The 10 mm aluminium top plate of a robot cabinet carries an arm near its front edge, and sags. Two stiffeners go under it, fore and aft, 108 mm left and right of the middle; 80 a year.

Take the cabinet's centre as datum, rear positive. The plate rests on frame rails at −198 and +198 mm. A window 170 mm wide leaves 314 mm of its width. The arm's worst moment leaves 114 N·m in the plate just behind the arm.

M8 screws come down through the plate at −128, −60, +40 and +145 mm and reach 10 mm below its underside. The one at −128 also holds the arm's base.

Fore and aft there is room between −178 and +175 mm, and 55 mm below the plate. Cables may be tied to the sides.

The plate alone has a second moment of 314 × 10³ / 12 = 2.6 cm⁴ beside its window. A 40 x 40 slotted profile has about 10 cm⁴, so a pair raises the total to some 23 cm⁴, nine times the bare plate. Even if each beam carried half the moment, 57 N·m, it would see only 57,000 × 20 / 104,000 = 11 MPa.

The slot on top takes M8 slot nuts within the screws' 10 mm reach. They slide to the holes in the plate, so the beam needs no machining but two saw cuts.

At 340 mm it spans all four screws and stays 8 mm clear of the front limit and 5 mm of the rear one. It is 6063-T6 profile, left bare, as the cabinet is dry inside.

The model, in build123d:

```python
"""Roof beam. Stiffens the top plate against the arm's moment. Drawn along Z: Z = 0 is the cabinet's centre, +Z the rear."""

import math
from build123d import *

PROFILE = 40
SLOT_LIP = 4.3
SLOT_DEPTH = 12.2
BEAM_L = 340


def sin(degrees):
    return math.sin(math.radians(degrees))


def cos(degrees):
    return math.cos(math.radians(degrees))


def outline(corners, plane=Plane.XY):
    """A sketch through corners (u, v). A third number chamfers the corner, or rounds it if negative."""
    points, ends = [Vector(c[:2]) for c in corners], []
    with BuildSketch() as sketch:
        with BuildLine():
            for k, (corner, p) in enumerate(zip(corners, points)):
                size = corner[2] if len(corner) == 3 else 0
                back, on = (points[k - 1] - p).normalized(), (points[(k + 1) % len(points)] - p).normalized()
                half = back.get_angle(on) / 2
                leg = size if size >= 0 else -size * cos(half) / sin(half)
                ends.append((p + back * leg, p + on * leg))
                if size > 0:
                    Line(*ends[-1])
                elif size < 0:
                    ThreePointArc(ends[-1][0], p + (back + on).normalized() * (size - size / sin(half)), ends[-1][1])
            for k in range(len(ends)):
                Line(ends[k - 1][1], ends[k][0])
        make_face()
    face = sketch.face()
    return plane * (face if face.normal_at().Z > 0 else -face)


def profile_section():
    half, floor = PROFILE / 2, PROFILE / 2 - SLOT_DEPTH
    side = [(half + 1, 4.1), (half - SLOT_LIP, 4.1), (half - SLOT_LIP, 10), (13, 10), (floor, 4.8)]
    with BuildSketch() as sketch:
        RectangleRounded(PROFILE, PROFILE, 3)
        Circle(3.4, mode=Mode.SUBTRACT)
        with PolarLocations(0, 4):
            add(outline(side + [(x, -y) for x, y in side[::-1]]), mode=Mode.SUBTRACT)
        with GridLocations(30, 30, 2, 2):
            RectangleRounded(6.4, 6.4, 1.2, mode=Mode.SUBTRACT)
    return sketch.sketch


with BuildPart() as beam:
    extrude(profile_section(), BEAM_L / 2, both=True)

result = beam.part
```
